Whoever connects the earth cable to our pole-mounted breaker must see at once which bolt is meant. Design the marker that sits on that bolt.

It is clamped between the end of a 20 mm round stainless boss and a plain M12 washer, 13 x 24 x 2.5 mm. The bolt is M12 x 20. A spring washer and the customer's lug share its length, so take as little of it as you can. The earth current passes through this stack, so the clamped faces must conduct.

The marker has to stay visible with the washer in place, and keep its colour outdoors at -40 to +40 °C. It carries no load except the bolt's clamping. 2,000 a year.

The washer hides everything within 12 mm of the bolt's axis, so the mark has to reach past it. The tag is a 24 mm disc, the size of the washer, with a nose that tapers out to 21 mm from the axis. That leaves 9 mm of red in view.

It is cut by laser from 1 mm stainless 304. The outline is flat and needs no tool, and the thin sheet costs the bolt only 1 mm of thread. Stainless also keeps rust away from the bare area and from the cut edges under the paint.

The hole is 13 mm, which leaves 0.5 mm all round the bolt.

The red paint is masked off under the washer. There the tag is bare metal, so it does not insulate the earth joint, and no paint can creep and slacken the bolt.

Red alone does not say earth: one phase of this breaker wears a red cap too. A plain red tag would not tell which bolt is meant. So the nose carries the protective earth symbol, IEC 60417-5019, lasered through the finished paint down to the bright stainless. At 6 mm across and centred 17 mm from the bolt's axis, the symbol starts 2 mm outside the washer and ends 1 mm inside the tip.

CAD program (CadQuery, mm):

```python
"""Earth tag."""

import math
import cadquery as cq


def polar(radius, angle, about=(0, 0)):
    return (about[0] + radius * math.cos(math.radians(angle)), about[1] + radius * math.sin(math.radians(angle)))


EARTH_TAG_T = 1

# A disc round the bolt, with a nose that tapers to a round end
# The earth symbol, IEC 60417-5019, is lasered through the nose's paint: 6 across, centred on end, upright along +Y
hub, r = 12, 4
reach, way = 17, 150
end = polar(reach, way)
lean = math.degrees(math.acos((hub - r) / reach))

tag = (
    cq.Workplane("XY")
    .moveTo(*polar(hub, way - lean))
    .lineTo(*polar(r, way - lean, end))
    .threePointArc(polar(r, way, end), polar(r, way + lean, end))
    .lineTo(*polar(hub, way + lean))
    .threePointArc(polar(hub, way + 180), polar(hub, way - lean))
    .close()
    .moveTo(0, 0)
    .circle(13 / 2)
    .extrude(EARTH_TAG_T)
)

result = tag
```
